The lower body of a palm-sized indoor quadcopter carries everything else. 100,000 a year. Datum: floor under the centre, z up, nose toward −y, mm.

- Drives at (±41.5, ±39): collar 12.6 across, standing at z 17.4. Motor, 6 across, hangs through, 5.85 inboard on a line at 43° to x. Lift 0.19 N each.
- Feet, 11.4 across, enter from below. Guards grip each pod, 14.4 across, from z 16.4 up.
- Upper shell: seam at z 23 for |x| < 17, y > 0, falling to 19.5 at |x| 34 and y −32. Screws at (±17.2, −9), (±17.2, 12.4). At each pod a tab drops a boss, 2.9 across, to z 16.4 for the foot's screw, 8.4 outboard of the drive's axis on its 43° line.
- Battery enters from behind, y −15.5 to 18.5: 25 wide, with a flange 26.8 wide at z 18 to 19 and a catch recess 0.7 deep at y 8. A key 5 wide on its rear edge stands up to z 19.8. Hand pull up to 10 N.
- Four power pins reach its front at z 16.35.
- Circuit board, pushed from above by a finger: underside z 22.3, screws at (±7.4, −14.8), (±7.4, 13.3).
- Four 0.5 mm leads per arm.

Moulded ABS with 1 mm walls gives body, arms and battery rails in one shot. The battery channel is 27.2 mm wide with its ceiling at z 19.2, so the flange has 0.2 mm of play each side and above. Three lugs a side, 6.5 mm long, carry the flange. Windows in the ceiling above them let the core form their tops, which saves slides.

The catch is a tongue cut from the same ceiling, 12 mm wide and 12.2 mm long. Its nose has a 60° flank that holds the pack and a 35° flank that the pack climbs on its way in. The ceiling is 0.5 mm thicker round the tongue's root, where it bends.

At the waist the channel's wall and the outer wall come too close for steel to stand between them, so they are joined. Drafted posts with 0.95 mm pilot holes carry the board, and two plain rests take a push on it from above. Slotted ribs on both sides of each arm's window hold the leads below the seam.

The part in build123d (millimetres):

```python
"""Lower shell."""

from functools import cache
from math import acos, atan2, copysign, cos, degrees, hypot, radians, sin, tan
from build123d import *

ROTOR_X, ROTOR_Y = 41.5, 39
POD_ANGLE = 43  # each pod's own +x points outward along its arm
ROTORS = {
    "front left": (1, -1, -1, 76),
    "front right": (-1, -1, 1, 125),
    "rear right": (-1, 1, -1, 59),
    "rear left": (1, 1, 1, 132),
}
MODULE = 0.3
PINION_TEETH, WHEEL_TEETH = 9, 30
MOTOR_X = -MODULE * (PINION_TEETH + WHEEL_TEETH) / 2
PILOT_D, CLEAR_D, COUNTERBORE_D, BOSS_D = 0.95, 1.4, 2.7, 2.9
WALL, DRAFT, GAP, EDGE_R = 1, 1, 0.1, 0.4
NOSE_Y, NOSE_CORNER, CHEEK = -29.5, (7.3, -28.2), (13.1, -23.2)
WAIST_FRONT, WAIST_REAR = (15.8, -2.7), (17.2, 8.1)
TAIL_Y, TAIL_R = 12.9, 21  # where the rear arms' edges would meet, and the round between them
ARM_TIP, ARM_BLEND = 4.7, 3  # half width at the rotor axis, blend into the ring
RING_R = 7.2
RING_BOTTOM = 16.4
TAB_X = 8.4
CHIN_ROOT = (5.9, -18.2)
CROWN = 27.9
FRONT_DECK = [(16, -3, 24.5), (13, -23, 23.3), (34, -38, 21.3)]  # three points on the top of a front arm
REAR_DECK = [(11.4, 18.5, 26.5), (21.5, 16, 24.7), (30.5, 30, 22.9)]
SEAM_LOW, SEAM_HIGH, SEAM_X, SEAM_Y = 19.5, 23, (17, 34), (0, -32)  # the seam falls from the waist to the pods and the nose
BELLY, BELLY_X, BELLY_BLEND = 14.9, (14, 32.5), 12
CHIN = [  # height, rear corner's x, cheek, nose corner, y of the tip
    (9.9, 8.2, (8, -19), (6, -22.4), -23.4),
    (14.4, 12.7, (12.3, -20.8), (6.9, -26.4), -27.7),
    (19.4, 13.4, CHEEK, NOSE_CORNER, NOSE_Y),
]
FRONT_WINDOW = ((22.6, -17.8), (22.2, -22.3), (30.7, -28.5), 1.2), ((19.3, -10.5), (16.2, -21), (30.7, -28.9), 2.8)
REAR_WINDOW = ((23.3, 21), (19, 23), (29.8, 29), 1.2), ((21.5, 16), (11.4, 18.5), (30, 29.3), 2.8)
BODY_SCREWS = [(side * x, y) for x, y in ((17.2, -9), (17.2, 12.4)) for side in (1, -1)]
BODY_SCREW_SEAT = 18.6
BODY_BOSS_TOP = 19.6
TOWER_LOBE_R = 4
CARRIER_BOTTOM = RING_BOTTOM + WALL
COLLAR_R = 6.3
FOOT_TOP_R = 5.7
FOOT_WALL = 1
FOOT_LOBE_X = -6.15
FOOT_LOBE_R = 4.2
PACK_HALF = 12.5
PACK_FRONT = -15.5
PACK_REAR = 18.5
PACK_RIM = 18
LID_HALF = 13.4
PACK_TOP = PACK_RIM + WALL
CHARGE_BOARD_Z = 14.3
SOCKET = (10.2, 8.5, 2.5)
KEY = (5, 1.2, 0.8)  # on the lid's rear edge: it stops a pack that is offered the wrong way round
SLIDE_PLAY, LUGS, LUG_LENGTH, LUG_THICK = 0.2, (-10, 2, 14), 6.5, 1.3
LUG_RAMP = (2.2, 0.8)
CHANNEL_HALF, CHANNEL_TOP, CHANNEL_FRONT = LID_HALF + SLIDE_PLAY, PACK_TOP + SLIDE_PLAY, PACK_FRONT - GAP
WAIST_JOIN = (-4.2, 6.7)  # beyond these, a millimetre of steel fits between the channel's wall and the outer wall
WAIST_RELIEF = (0.35, 1.25)  # how deep the joined wall is cored from the channel, ahead of and behind the middle lug
LATCH_ROOT, LATCH_TIP, LATCH_WIDTH, LATCH_SLIT, LATCH_BITE = -2.5, 9.7, 12, 1, 0.7
LATCH_Y = 8
LATCH_NOSE = 6
LATCH_FLANKS = (60, 35)  # the one that holds, and the one that the pack climbs on its way in; it pulls free at 6 to 10 N
LATCH_BED, LATCH_BED_HALF = 0.5, 10.5  # the ceiling is this much thicker round the tongue's root
PCB = 0.8
BOARD_Z = 22.3
BOARD_SCREWS = [(side * 7.4, y) for y in (-14.8, 13.3) for side in (1, -1)]
BOARD_RESTS, BOARD_REST_D = [(side * 8.8, -1) for side in (1, -1)], 2  # they take the push on the button
PIN_SLOT = (10, -8.8)
PIN_Z = CHARGE_BOARD_Z + PCB + SOCKET[2] / 2
WIRE_D = 0.5
LEAD_Z = 18.1
ARM_WAYS = {
    -1: ([(25.6, -29.1, LEAD_Z), (20, -24.8, LEAD_Z), (15.6, -19, 20.2), (13.6, -14.2, 21.4), (13.1, -12, 22)],
         [(30.4, -23.3, LEAD_Z), (24.4, -15.9, LEAD_Z), (20, -13.2, 19.5), (15.9, -12.3, 20.9), (14.5, -10.2, 21.6)]),
    1: ([(30, 24, LEAD_Z), (24.8, 18.6, LEAD_Z), (20.5, 16.6, 19.6), (15.7, 14.9, 21.4), (14.6, 9, 22.6)],
        [(24.4, 29.2, LEAD_Z), (18.6, 25.1, 18.6), (15.7, 22.3, 20.6), (13.6, 16, 21.8), (13.4, 11, 22.8)]),
}
COMB_THICK, COMB_REACH, COMB_TOP = 0.9, 2.4, 19.3
UP = (Align.CENTER, Align.CENTER, Align.MIN)
SLOPE = tan(radians(DRAFT))


def pod(side, end):
    """Where a pod stands: origin on the floor under the rotor axis."""
    angle = degrees(atan2(end * sin(radians(POD_ANGLE)), side * cos(radians(POD_ANGLE))))
    return Location((side * ROTOR_X, end * ROTOR_Y, 0), angle)


PODS = [pod(side, end) for side, end, _, _ in ROTORS.values()]


def in_pod(place, x, y=0, z=0):
    return (place * Pos(x, y, z)).position


def level(z):
    return Plane.XY.offset(z)


def outline(points, plane=Plane.XY):
    return Face(Wire.make_polygon([plane.from_local_coords(tuple(p)[:2]) for p in points]))


def both_sides(half):
    """A closed outline from its half at +x, which runs from front to rear."""
    return [*half, *((-x, y) for x, y in reversed(half) if x)]


def near(shapes, points, reach):
    return [s for s in shapes if any(hypot(s.center().X - p[0], s.center().Y - p[1]) < reach for p in map(tuple, points))]


def turned(*points):
    """A solid of revolution about z from (radius, height) points."""
    with BuildPart() as solid:
        revolve(outline(points, Plane.XZ), Axis.Z)
    return solid.part


def peg(d, root, tip, draft=DRAFT):
    """A boss or core pin, d across at the height root, drafted toward tip."""
    return turned((0, root), (d / 2, root), (d / 2 - abs(tip - root) * tan(radians(draft)), tip), (0, tip))


def pad(x0, x1, y0, y1, root, tip, draft=DRAFT):
    """A rib or pocket of these sizes at the height root, drafted toward tip."""
    lean = abs(tip - root) * tan(radians(draft))
    with BuildPart() as solid:
        loft([outline([(x0 + k, y0 + k), (x1 - k, y0 + k), (x1 - k, y1 - k), (x0 + k, y1 - k)], level(z)) for k, z in ((0, root), (lean, tip))], ruled=True)
    return solid.part


def drafted(sketch, root, tip, draft=DRAFT):
    """A sketch of lines and arcs, true to size at the height root and drafted toward tip."""
    with BuildPart() as solid:
        for face in sketch.faces():
            face = face if (face.normal_at().Z > 0) == (tip > root) else -face
            extrude(face.moved(Pos(0, 0, root)), abs(tip - root), taper=draft)
    return solid.part


def plane_through(points):
    a, b, c = map(Vector, points)
    normal = (b - a).cross(c - a).normalized()
    return Plane(a, z_dir=normal if normal.Z > 0 else -normal)


def figure_eight(big_r, lobe_x, lobe_r):
    with BuildSketch() as sketch:
        Circle(big_r)
        with Locations((lobe_x, 0)):
            Circle(lobe_r)
    return sketch.sketch


def arm_tips(end):
    """The front and the rear edge of the arm at +x, where they reach the rotor axis."""
    return [tuple(in_pod(pod(1, end), 0, y))[:2] for y in (-ARM_TIP, ARM_TIP)]


def frame_plan(half, ends, inset):
    """Body and arms with the pod rings, seen from above."""
    rings = [(side * ROTOR_X, end * ROTOR_Y) for side in (1, -1) for end in ends]
    with BuildSketch() as sketch:
        Polygon(*both_sides(half), align=None)
        if 1 in ends:
            fillet(near(sketch.vertices(), [(0, TAIL_Y)], 1), TAIL_R)
        with Locations(*rings):
            Circle(RING_R)
        fillet([v for v in near(sketch.vertices(), rings, RING_R + 1) if abs(v.X) < ROTOR_X + 3], ARM_BLEND)
        if inset:
            offset(amount=-inset, kind=Kind.INTERSECTION)
    return sketch.sketch


def nose_plan(cheek, corner, tip, rear, inset=0):
    """The faceted nose, closed by a straight line through the point rear."""
    with BuildSketch() as sketch:
        with BuildLine():
            Polyline(corner, cheek, rear, (-rear[0], rear[1]), (-cheek[0], cheek[1]), (-corner[0], corner[1]))
            ThreePointArc((-corner[0], corner[1]), (0, tip), corner)
        make_face()
        if inset:
            offset(amount=-inset, kind=Kind.INTERSECTION)
    return sketch.sketch


def under_seam(lift=0):
    """All that lies below the seam between the shells."""
    far = 2 * ROTOR_X
    with BuildPart() as solid:
        loft([outline([(-x, y), (x, y), (x, far), (-x, far)], level(z + lift)) for x, y, z in zip(SEAM_X, SEAM_Y, (SEAM_HIGH, SEAM_LOW))], ruled=True)
        Box(2 * far, 2 * far, SEAM_LOW + lift, align=UP)
    return solid.part


def window_face(a, b, centre, r, height):
    """Two corners and a round end; height(x, y) lifts it onto a plane."""
    def touch(p, way):
        angle = atan2(p[1] - centre[1], p[0] - centre[0]) + way * acos(r / hypot(p[0] - centre[0], p[1] - centre[1]))
        return centre[0] + r * cos(angle), centre[1] + r * sin(angle)

    away = atan2(2 * centre[1] - a[1] - b[1], 2 * centre[0] - a[0] - b[0])
    apex = centre[0] + r * cos(away), centre[1] + r * sin(away)
    p = [Vector(x, y, height(x, y)) for x, y in (a, b, touch(b, 1), apex, touch(a, -1))]
    return Face(Wire([Edge.make_line(p[0], p[1]), Edge.make_line(p[1], p[2]), Edge.make_three_point_arc(*p[2:]), Edge.make_line(p[4], p[0])]))


def windows():
    rear = tuple((b, a, centre, r) for a, b, centre, r in REAR_WINDOW)
    return [(FRONT_WINDOW, plane_through(FRONT_DECK)), (rear, plane_through(REAR_DECK))]


def window_plans(grow):
    """The four windows at their lips."""
    with BuildSketch() as sketch:
        for (lip, _), _ in windows():
            face = window_face(*lip, lambda x, y: 0)
            add(face if face.normal_at().Z > 0 else -face)
        if grow:
            offset(amount=grow, kind=Kind.INTERSECTION)
        mirror(about=Plane.YZ)
    return sketch.sketch


def rim_of(solid, way):
    """The edges where a body's side walls meet its top (way 1) or its underside (way -1)."""
    walls = [edge for face in solid.faces() if abs(face.normal_at().Z) < 0.1 for edge in face.edges()]
    return ShapeList(edge for face in solid.faces() if way * face.normal_at().Z > 0.7 for edge in face.edges() if edge in walls)


@cache
def lower_form(inset):
    """The lower shell's outer body, or that body less inset all round."""
    top, far = SEAM_HIGH + 1, 2 * ROTOR_X
    half = [(0, CHIN_ROOT[1]), CHIN_ROOT, *arm_tips(-1), WAIST_FRONT, WAIST_REAR, *arm_tips(1), (0, TAIL_Y)]
    keel = [(BELLY_X[0], BELLY), (BELLY_X[1], RING_BOTTOM), (far, RING_BOTTOM), (far, 2 * top)]
    with BuildPart() as form:
        add(drafted(frame_plan(half, (-1, 1), inset - 3 * SLOPE), top, BELLY - 1))
        with BuildSketch(Plane.XZ) as section:
            Polygon(*[(x, z + inset) for x, z in both_sides(keel)], align=None)
            fillet(section.vertices().filter_by(lambda v: abs(v.X) < ROTOR_X), BELLY_BLEND)
        extrude(amount=far, both=True, mode=Mode.INTERSECT)
        if not inset:
            fillet(rim_of(form.part, -1).filter_by(lambda e: e.length > 2 * RING_R), 1.5 * EDGE_R)
        plans = [nose_plan(cheek, corner, tip, (x, CHANNEL_FRONT + 3), inset * lean).moved(Pos(0, 0, z)) for (z, x, cheek, corner, tip), lean in zip(CHIN, (1.6, 1.2, 1.05))]
        loft(plans)
        add(drafted(plans[-1], 0, top - CHIN[-1][0], -0.6))
        split(bisect_by=level(CHIN[0][0] + inset), keep=Keep.TOP)
        add(pad(-CHANNEL_HALF - 1.15 * inset, CHANNEL_HALF + 1.15 * inset, CHANNEL_FRONT - inset, far, CHANNEL_TOP + inset, 0, -DRAFT), mode=Mode.SUBTRACT)
        add(drafted(window_plans(inset + 0.2), BELLY - 1, top + 1), mode=Mode.SUBTRACT)
    return form.part


def waist_relief(root, tip):
    """Wedges that keep the joined wall at the waist evenly thick, over or under the middle lugs."""
    (front, rear), (shallow, deep) = (LUGS[1] + way * (LUG_LENGTH / 2 + 0.4) for way in (-1, 1)), WAIST_RELIEF
    with BuildSketch() as plan:
        Polygon((LID_HALF, front), (CHANNEL_HALF + shallow, front), (CHANNEL_HALF + deep, rear), (LID_HALF, rear), align=None)
        mirror(about=Plane.YZ)
    return drafted(plan.sketch, root, tip, 3)


def waist_pockets():
    return waist_relief(BELLY - GAP, PACK_RIM - GAP - LUG_THICK)


def lug_windows():
    """Openings in the channel's ceiling through which the core forms the tops of the rail lugs and their ramps."""
    top, (run, fall) = PACK_RIM - GAP, LUG_RAMP
    with BuildPart() as steel:
        for y in LUGS:
            front, rear = y - LUG_LENGTH / 2, y + LUG_LENGTH / 2
            add(pad(PACK_HALF - 0.3, CHANNEL_HALF + 0.25, front - 0.4, rear + 0.4, CHANNEL_TOP + WALL + 0.5, top - fall, 3))
            under = [(front - 1, top), (rear - run, top), (rear + run / 2, top - 1.5 * fall), (front - 1, top - 1.5 * fall)]
            extrude(outline(under, Plane.YZ), 2 * CHANNEL_HALF, both=True, mode=Mode.SUBTRACT)
        mirror(about=Plane.YZ)
        add(waist_relief(CHANNEL_TOP + WALL + 0.5, top))
    return steel.part


def combs():
    """A slotted rib on each side of each arm's window grips a pair of leads well below the seam."""
    with BuildPart() as comb:
        add(pad(-COMB_THICK / 2, COMB_THICK / 2, -COMB_REACH, COMB_REACH, COMB_TOP, BELLY, -0.55))
        add(pad(-COMB_THICK, COMB_THICK, -WIRE_D - 0.04, WIRE_D + 0.04, COMB_TOP + GAP, LEAD_Z - WIRE_D), mode=Mode.SUBTRACT)
    with BuildPart() as ribs:
        for (x, y, _), (u, v, _), *_ in (way for ways in ARM_WAYS.values() for way in ways):
            with Locations(Location((x, y, 0), degrees(atan2(v - y, u - x)))):
                add(comb.part)
        mirror(about=Plane.YZ)
        add(lower_form(WALL / 2), mode=Mode.INTERSECT)
    return ribs.part


def pin_slot():
    """The way of the power pins through the channel's front wall and ceiling."""
    return pad(-PIN_SLOT[0] / 2, PIN_SLOT[0] / 2, CHANNEL_FRONT - 2, PIN_SLOT[1], CHANNEL_TOP + WALL + 0.5, PIN_Z - 1, 3)


def key_notch():
    """Room for the lid's key at the channel's mouth."""
    half = KEY[0] / 2 + 2 * SLIDE_PLAY
    return pad(-half, half, PACK_REAR - KEY[1] - 2 * SLIDE_PLAY, PACK_REAR + 2, PACK_TOP, CHANNEL_TOP + WALL + GAP, 3)


def counterbores():
    with BuildPart() as pins:
        with Locations(*BODY_SCREWS):
            add(peg(COUNTERBORE_D + 0.2, BELLY - 1, BODY_SCREW_SEAT))
    return pins.part


@cache
def make_lower_shell():
    ceiling = CHANNEL_TOP + WALL
    with BuildPart() as shell:
        add(lower_form(0))
        add(lower_form(WALL), mode=Mode.SUBTRACT)
        add(under_seam(), mode=Mode.INTERSECT)
        with BuildPart() as towers:
            with Locations(*BODY_SCREWS):
                add(peg(COUNTERBORE_D + 2 * WALL + 0.1, BELLY, BODY_BOSS_TOP))
            for x, y in BODY_SCREWS:  # webs to the channel's wall
                add(pad(*sorted((x, copysign(CHANNEL_HALF + WALL / 2, x))), y - 1.4, y + 1.4, BELLY, BODY_BOSS_TOP))
            for side in (1, -1):  # at the waist the channel's wall and the outer wall are one
                add(pad(*sorted((side * (CHANNEL_HALF + WALL / 2), side * WAIST_REAR[0])), *WAIST_JOIN, BELLY, ceiling))
            add(lower_form(WALL / 2), mode=Mode.INTERSECT)
        add(counterbores(), mode=Mode.SUBTRACT)
        add(combs())
        bed = [(PIN_SLOT[1] - 2, ceiling - 0.1), (PIN_SLOT[1], ceiling + LATCH_BED), (LATCH_ROOT + 1, ceiling + LATCH_BED), (LATCH_TIP + 1, ceiling - 0.1)]
        with BuildPart():  # the tongue and the ceiling round it taper from its root
            extrude(outline(bed, Plane.YZ), CHANNEL_HALF, both=True)
            add(pad(-LATCH_BED_HALF - 1, LATCH_BED_HALF + 1, PACK_FRONT, PACK_REAR, ceiling - 0.2, BOARD_Z, 45), mode=Mode.INTERSECT)
        with Locations(*BOARD_SCREWS):
            add(peg(BOSS_D, ceiling - 0.2, BOARD_Z))
            add(peg(PILOT_D, BOARD_Z + 0.1, CHANNEL_TOP - 0.1, 0.5), mode=Mode.SUBTRACT)
        with Locations(*BOARD_RESTS):
            add(peg(BOARD_REST_D, ceiling - 0.2, BOARD_Z))
        with Locations(*BODY_SCREWS):
            Cylinder(CLEAR_D / 2, CROWN, align=UP, mode=Mode.SUBTRACT)
        with Locations(*PODS):  # seat of the carrier, opening for foot and motor, hollow for the tab's boss
            add(drafted(figure_eight(COLLAR_R + GAP / 2, MOTOR_X, TOWER_LOBE_R + GAP), CARRIER_BOTTOM, SEAM_HIGH, 0), mode=Mode.SUBTRACT)
            add(drafted(figure_eight(FOOT_TOP_R + GAP, FOOT_LOBE_X, FOOT_LOBE_R - FOOT_WALL + 0.2), BELLY, CARRIER_BOTTOM + 1, 0), mode=Mode.SUBTRACT)
            add(peg(BOSS_D + 0.2, BELLY, SEAM_HIGH, 0.5).moved(Pos(TAB_X, 0)), mode=Mode.SUBTRACT)
        for y in LUGS:  # rails of the battery
            for side in (1, -1):
                x0, x1 = sorted((side * (PACK_HALF + SLIDE_PLAY), side * (CHANNEL_HALF + WALL / 2)))
                add(pad(x0, x1, y - LUG_LENGTH / 2, y + LUG_LENGTH / 2, PACK_RIM - GAP, PACK_RIM - GAP - LUG_THICK, 0.55))
        add(lug_windows(), mode=Mode.SUBTRACT)
        add(waist_pockets(), mode=Mode.SUBTRACT)
        add(pin_slot(), mode=Mode.SUBTRACT)
        add(key_notch(), mode=Mode.SUBTRACT)
        with BuildSketch(level(CHANNEL_TOP - 0.5)):  # the detent's tongue
            with Locations((0, LATCH_ROOT)):
                Rectangle(LATCH_WIDTH + 2 * LATCH_SLIT, LATCH_TIP - LATCH_ROOT + LATCH_SLIT, align=(Align.CENTER, Align.MIN))
                Rectangle(LATCH_WIDTH, LATCH_TIP - LATCH_ROOT, align=(Align.CENTER, Align.MIN), mode=Mode.SUBTRACT)
        extrude(amount=WALL + LATCH_BED + 0.6, mode=Mode.SUBTRACT)
        add(detent(0))
    return shell.part


def detent(play):
    """The tongue's nose, or with play its dimple in the lid."""
    low, high = PACK_TOP - LATCH_BITE - play, CHANNEL_TOP + 0.02
    corners = [(LATCH_Y + way * (0.2 + play + (z - low) / tan(radians(flank))), z) for way, flank in zip((-1, 1), LATCH_FLANKS) for z in (low, high)[::way]]
    with BuildPart() as nose:
        extrude(outline(corners, Plane.YZ), LATCH_NOSE / 2 + (2 * SLIDE_PLAY if play else 0), both=True)
    return nose.part


result = make_lower_shell()
```
